Inside a camera's ball head, one side of the tilt axis is a motor and the other is this bearing. The head nods 22.5° each way round a fixed acetal axle. If someone twists the head sideways with 1 N·m, the bearing must take it, because the motor's gearbox cannot.

Datum: tilt axis as x, with x 0 at the inner end of the bearing, 0.15 mm from the axle's shoulder; y points to the back of the head. The axle is 7.4 mm across for its first 3 mm, then tapers to 6.8 for the last 3, and ends at x 11.

The rear shell has three 4.3 mm bosses, bored for 2 mm screws and pointing forward. Their ends lie at y 15.2, at (x, z) = (3.3, 9), (3.3, -9) and (15.7, 0).

The motor's face lies at x -11.9, and its shaft is fast in the axle's piece. The motor's own seat may be 0.15 mm off line. Greased, indoors, 100,000 a year.

A twist has to be taken as a couple, so the bearing needs length and a foot that cannot rock. The bore touches the axle on two lands, each 3 mm long, with middles 8 mm apart. At 1 N·m each carries 1,000 / 8 = 125 N, or about 6 MPa on 3 x 6.8 mm. The bore has 0.1 mm of play on the diameter. Axle and bore are each to be held to 0.03 either way, which is asked of the axle's designer too, so the play lies between 0.04 and 0.16.

More play would leave the twist to the gearbox. A fixed motor would need 0.4 mm in the bore, since the motor may be 0.15 off and the bearing 0.1 in its own seats, together 0.25. The lands' outer ends are 10.4 mm apart, so both would then bear only once the head had swung by 0.4 / 10.4, about 2.2°. At the motor's face, 17.4 mm from the bearing's middle, that is 0.67 mm, far more than the shaft can give. Until then the outer land and the motor's shaft would share the twist, with about 1,000 / 22.6 = 44 N on each. At 0.1 mm both lands bear after 0.1 / 10.4, about 0.55°, which is 0.17 mm at the motor's face; at 0.16 mm it is 0.9° and 0.27 mm.

That is still too much for a fixed motor, so this bearing meets its brief only with a motor that floats. The mount still holds the motor fast, and has to change before the bearing is made. At 1 N·m the PA6 bends as well: at a modulus of 1,200 MPa by about 0.8° in plate and keel and 0.9° in the foot, or 0.5 mm at the motor's face. The foot can also sit askew on its three bosses, which lie 9.5 mm from their middle, by 0.1 / 9.5, about 0.6°. At the motor's face that is 0.19 mm, in place of the 0.1. With the motor's own 0.15 that makes 0.27 + 0.5 + 0.19 + 0.15 = 1.11 mm, and 0.9 + 1.7 + 0.6 = 3.2° of lean. The motor mount's designer is asked for 1.5 mm each way and 4°, which leaves some for the shell's own give. The motor then rides on its shaft. A fork round one ear keeps it from turning, two rounded noses hold that ear endwise, and the mount stays clear of the rest.

The bearing then carries the head alone, with the weight to one side of it, so the head hangs 0.55° askew, and 0.9 + 0.6 = 1.5° at most, with the foot askew too. At the neck's slot, 36.5 mm below the axis, that is up to 0.95 mm. With 0.2 mm of endwise play the slot needs 1.2 mm a side, which is asked of the shells' designer in place of 0.5.

The foot is a T, 3 mm thick. Two screws sit beside the inner end and one at the toe, 12.4 mm further out, so the twist pulls on them with about 80 N at the toe. The bosses enter 4.5 mm seats by 0.8 mm and place the part.

The barrel is 11 mm across, which leaves about 1.7 mm of wall. A 1.8 mm plate at its inner end and a 2.2 mm keel along its length join it to the foot.

PA6 is tough and runs well on acetal. It swells with moisture, so the bore is gauged, and the bearing fitted, after conditioning to room humidity; dry from the mould the bore is about 0.04 mm smaller. The bore steps down one way only, so a single core pin forms it, and one slide makes the three screw holes.

The part in build123d (millimetres):

```python
"""Tilt bush."""

from math import radians, tan
from build123d import *

WALL = 1.8
DRAFT = 1.5
FINE_DRAFT = 0.55
PLAY = 0.1  # a side, where mouldings locate each other
LEAD_IN = 0.3
PILOT_DRAFT = 0.6
CLEAR_D = 2.3
BOSS_D = 4.3
SPIGOT = 0.8  # how far a boss reaches into the well or foot that it locates
MOUNT_FOOT_T = 3
AXLE_D = 7.4
AXLE_TIP_D = 6.8
AXLE_LAND = 3
BUSH_RUN = 0.1  # on the diameter, at room humidity; the motor has to float, so that both lands take a twist
BUSH_X, BUSH_D, BUSH_L = 4.9, 11, 11
BUSH_FOOT_Y, BUSH_FOOT_W, BUSH_PITCH, BUSH_TOE, BUSH_KEEL_T = 16, 6.6, 18, 15.7, 2.2
X, Y, Z = Vector(1, 0, 0), Vector(0, 1, 0), Vector(0, 0, 1)


def peg(start, way, d, length, draft=0.0):
    """A peg or core pin that is d across at its start, and widens by the draft."""
    plane = Plane(start, z_dir=way)
    if draft:
        return Solid.make_cone(d / 2, d / 2 + length * tan(radians(draft)), length, plane)
    return Solid.make_cylinder(d / 2, length, plane)


def turned(profile, axis, through=(0, 0, 0)):
    """A profile of (distance along the axis, radius), revolved about that axis."""
    across = Z if abs(axis.Z) < 0.5 else Y
    corners = [Vector(through) + axis * along + across * r for along, r in profile]
    return Solid.revolve(Face(Wire.make_polygon(corners)), 360, Axis(through, axis))


def foot_hole(face, way):
    """The screw's hole in a bracket's foot, and the square-bottomed seat that the shell's boss enters."""
    floor, r = -SPIGOT, BOSS_D / 2 + PLAY
    return turned([(1, 0), (1, r + LEAD_IN), (0.15, r + LEAD_IN), (-LEAD_IN, r), (floor, r), (floor, CLEAR_D / 2),
                   (-MOUNT_FOOT_T - 0.5, CLEAR_D / 2), (-MOUNT_FOOT_T - 0.5, 0)], way, face)


def bush_seats():
    return [(BUSH_X + x, BUSH_FOOT_Y - SPIGOT, z) for x, z in ((BUSH_FOOT_W / 2, -BUSH_PITCH / 2), (BUSH_FOOT_W / 2, BUSH_PITCH / 2), (BUSH_TOE, 0))]


def axle_lands(grow):
    """The tilt axle's two lands, or their bores, from the bush's face: distance and radius."""
    r, tip, lean = (AXLE_D + grow) / 2, (AXLE_TIP_D + grow) / 2, AXLE_LAND * tan(radians(PILOT_DRAFT))
    return [(AXLE_LAND, r - lean), (BUSH_L - AXLE_LAND, tip + lean)]


def bush_holes():
    return [foot_hole((x - BUSH_X, y + SPIGOT, z), Y) for x, y, z in bush_seats()]


bore, tip = (AXLE_D + BUSH_RUN) / 2, (AXLE_TIP_D + BUSH_RUN) / 2
with BuildPart() as bush:
    add(peg((0, 0, 0), X, BUSH_D, BUSH_L, -DRAFT))
    with BuildSketch(Plane.YZ):
        Rectangle(BUSH_FOOT_Y - 1, BUSH_D - 1, align=(Align.MIN, Align.CENTER))
    extrude(amount=WALL)
    for width, length in ((BUSH_PITCH + BUSH_FOOT_W, BUSH_FOOT_W), (BUSH_FOOT_W + 0.3, BUSH_TOE + BUSH_FOOT_W / 2)):
        with BuildSketch(Plane.YZ):
            with Locations((BUSH_FOOT_Y + 0.1, 0)):
                Rectangle(MOUNT_FOOT_T + 0.1, width, align=(Align.MAX, Align.CENTER))
        extrude(amount=length, taper=FINE_DRAFT)
    with BuildSketch(Plane.YZ):  # the keel joins the barrel to the foot's stem, and ends where the barrel does
        Rectangle(BUSH_FOOT_Y - 1, BUSH_KEEL_T, align=(Align.MIN, Align.CENTER))
    extrude(amount=BUSH_L, taper=FINE_DRAFT)
    add(turned([(0, 0), (0, bore + LEAD_IN), (LEAD_IN, bore), *axle_lands(BUSH_RUN), (BUSH_L, tip), (BUSH_L, 0)], X), mode=Mode.SUBTRACT)
    add(bush_holes(), mode=Mode.SUBTRACT)

result = bush.part
```
